Design the lower jaw of a cable clamp that stands on a flat drawer floor. Two M3 studs rise from the floor 22 mm apart, one on each side of the cable, and an upper jaw is drawn down on them by nuts with 90 N each. Jackets measure 5 to 12 mm, and the largest should lie close to the axis of its entry hole, 16.2 mm above the floor. The grip must not cut the jacket. Rooms are dry and reach 60 °C. Each panel has four clamps, so 12,000 are needed a year.

A vee centres any jacket in the range, so one saddle serves all. Its flanks slope 30 degrees, it is 12 mm wide at the top, and its bottom is rounded to 1.5 mm. A 12 mm jacket touches it 3 mm either side of centre. With the saddle 13 mm high, that jacket's axis comes 16.5 mm above the floor, 0.3 from the entry's.

At 12,000 a year a small mould pays, and ABS is kind to the jacket. The block is 31 x 12 mm and cored out from below, with 2.4 mm under the vee, because a solid one would sink as it cooled. The outside has 3 degrees of draft. The 3.4 mm stud holes run along the mould's pull, so no side cores are needed.

The load is light for it: 180 N on about 125 mm² of foot is 1.4 MPa.

CAD program (FreeCAD, mm):

```python
"""Clamp saddle. Lower jaw of a cable clamp; it takes jackets of 7 to 12 mm, and of 4 to 7 with the upper jaw, a strap bent to a vee, turned over."""

import FreeCAD as App
import Part
from FreeCAD import Vector
from math import radians, tan

CLEAR_M3 = 3.4
CLAMP_L = 31
CLAMP_W = 12
STUD_X = 11
VEE_X, VEE_ANGLE = 6, 30
VEE = VEE_X * tan(radians(VEE_ANGLE))
SADDLE_H, SADDLE_WALL = 13, 2.4
SIDES = (-1, 1)


def rounded_rect(length, width, radius, z):
    x, y = length / 2 - radius, width / 2 - radius
    corners = [(x, y, 0), (-x, y, 90), (-x, -y, 180), (x, -y, 270)]
    arcs = [
        Part.makeCircle(radius, Vector(cx, cy, z), Vector(0, 0, 1), a, a + 90)
        for cx, cy, a in corners
    ]
    edges = []
    for arc, following in zip(arcs, arcs[1:] + arcs[:1]):
        edges.append(arc)
        edges.append(Part.makeLine(arc.Vertexes[-1].Point, following.Vertexes[0].Point))
    return Part.Wire(edges)


def tapered_block(length, width, radius, z_start, z_end, taper):
    """Rounded block that narrows from z_start to z_end, taper in degrees."""
    inset = abs(z_end - z_start) * tan(radians(taper))
    start = rounded_rect(length, width, radius, z_start)
    end = rounded_rect(length - 2 * inset, width - 2 * inset, radius - inset, z_end)
    return Part.makeLoft([start, end], True, True)


def saddle_envelope():
    return tapered_block(CLAMP_L, CLAMP_W, 2.5, SADDLE_H, 0, 3)


def saddle_vee(drop=0):
    z = SADDLE_H - drop
    section = Part.makePolygon([
        Vector(-VEE_X, -CLAMP_W, z),
        Vector(0, -CLAMP_W, z - VEE),
        Vector(VEE_X, -CLAMP_W, z),
        Vector(-VEE_X, -CLAMP_W, z),
    ])
    vee = Part.Face(section).extrude(Vector(0, 2 * CLAMP_W, 0))
    root = min(vee.Edges, key=lambda e: e.CenterOfMass.z)
    return vee.makeFillet(1.5, [root])


# cored out from below
hollow = tapered_block(
    CLAMP_L - 2 * SADDLE_WALL,
    CLAMP_W - 2 * SADDLE_WALL,
    1,
    0,
    SADDLE_H - SADDLE_WALL,
    1,
)
roof = max(hollow.Faces, key=lambda f: f.CenterOfMass.z)
hollow = hollow.makeFillet(0.6, roof.Edges).cut(saddle_vee(SADDLE_WALL))

holes = [
    Part.makeCylinder(CLEAR_M3 / 2, SADDLE_H, Vector(s * STUD_X, 0, 0))
    for s in SIDES
]

saddle = saddle_envelope().cut(saddle_vee()).cut(hollow)
for hole in holes:
    saddle = saddle.cut(hole)

result = saddle.removeSplitter()
Part.show(result)
```
